- Holds nine cables upright on the turning axis of a machine frame, at the top of a 650 mm free length that twists 90 degrees each way, about 48,000 times a year.
- Datum: the axis. Cables stand on a 23 mm grid: 17 thick at (23, −23) and (−23, 23); 16 at (0, ±23); 14 at (−23, −23) and (23, 23); 8 at (±23, 0); an earth lead of 7 at the centre.
- All but the earth lead come with plugs on, too big for their holes.
- It stands on four posts with M6 threads at (±58, ±24), and is brought in through a round-ended window of 240 × 160.
- Sheaths are rubber and must not chafe or slip.
- One a machine, 100 a year.

A plugged cable can't be threaded, so each of the eight outer holes opens to the rim by a straight slot, and the cable is pushed in sideways. The slots are about 15% narrower than the cables, which therefore snap in and stay. The earth lead has a plain hole, and gets its lug afterwards.

Holes are 0.3 mm smaller than the sheaths, to grip them, over a thickness of 20 mm. The twist leans the cables against the edges of the holes and slots by up to 4.5 degrees, and sharp edges would chafe the sheaths. These edges are therefore rounded to 2 mm on both faces, which leaves 16 mm to grip. The upright edges, where a slot meets its hole and the rim, are rounded to 3 mm, so that they don't cut a sheath as it is pushed in. Acetal is smooth and tough against rubber, and a plate of it can be milled with all the slots by a stock 6 mm cutter, at no tooling cost. A stock corner-rounding cutter, under 6 mm at its tip, rounds the edges of one face, and of the other when the plate is turned over. A laser doesn't suit: through 20 mm its cut tapers by some tenths, as much as the grip.

The disc is 150 mm across and passes the window. The post holes, at 22.5 degrees, fall midway between slots. They are 8.5 mm, wide enough for steel sleeves that take the M6 screws' clamp load off the plastic.

The model, in CadQuery:

```python
"""Cable guide."""

import math
import cadquery as cq

GUIDE_D = 150
GUIDE_T = 20
GUIDE_PITCH = 23
GUIDE_BOLT = (58, 24)
GUIDE_EDGE_R = 2  # on both faces, where the twist leans the cables on the edges
GUIDE_LIP_R = 3  # on the upright edges, which a cable passes as it is pushed in
POWER_D = 14
ENCODER_D = 8
WELD_D = 17
SERVICE_D = 16
EARTH_D = 7
SENSOR_D = 5
LANES = {  # the second figure is the cable's diameter; the first isn't used here
    "front weld": (-95, WELD_D), "rear weld": (-74, WELD_D), "front service": (-54, SERVICE_D), "rear service": (-34, SERVICE_D),
    "front power": (-15, POWER_D), "rear power": (3, POWER_D), "front encoder": (18, ENCODER_D), "rear encoder": (30, ENCODER_D),
    "earth": (42, EARTH_D), "index power": (62, POWER_D), "index encoder": (78, ENCODER_D), "sensor 1": (89, SENSOR_D), "sensor 2": (98, SENSOR_D)}
RISERS = {  # place in the guide, in pitches
    "front weld": (1, -1), "rear weld": (-1, 1), "front service": (0, -1), "rear service": (0, 1), "front power": (-1, -1),
    "rear power": (1, 1), "front encoder": (-1, 0), "rear encoder": (1, 0), "earth": (0, 0)}
LIMITER_HOLE = 8.5


def corners(x, y, about=(0, 0)):
    return [(about[0] + a * x, about[1] + b * y) for a, b in ((1, 1), (-1, 1), (-1, -1), (1, -1))]


CABLE_NIP = 0.3  # the holes are so much narrower than the sheaths that they grip
GUIDE_BOLTS = corners(*GUIDE_BOLT)


def make_cable_guide():
    """A cable with its plug on is pushed in from the rim; the earth lead is threaded, and crimped afterwards."""
    guide = cq.Workplane("XY").circle(GUIDE_D / 2).extrude(GUIDE_T)
    for name, (i, j) in RISERS.items():
        if name != "earth":
            d = LANES[name][1]
            slot = cq.Workplane("XY").box(GUIDE_D, round(0.85 * d), GUIDE_T, centered=(False, True, False))
            opening = (
                cq.Workplane("XY")
                .circle((d - CABLE_NIP) / 2)
                .extrude(GUIDE_T)
                .union(slot)
                .rotate((0, 0, 0), (0, 0, 1), math.degrees(math.atan2(j, i)))
                .translate((i * GUIDE_PITCH, j * GUIDE_PITCH, 0))
            )
            guide = guide.cut(opening)
    guide = guide.edges("|Z").fillet(GUIDE_LIP_R)

    earth = cq.Workplane("XY").circle((EARTH_D - CABLE_NIP) / 2).extrude(GUIDE_T)
    guide = guide.cut(earth).faces("<Z or >Z").edges().fillet(GUIDE_EDGE_R)

    # last, for their edges stay square under the sleeves' heads
    bolts = cq.Workplane("XY").pushPoints(GUIDE_BOLTS).circle(LIMITER_HOLE / 2).extrude(GUIDE_T)
    return guide.cut(bolts)


result = make_cable_guide()
```
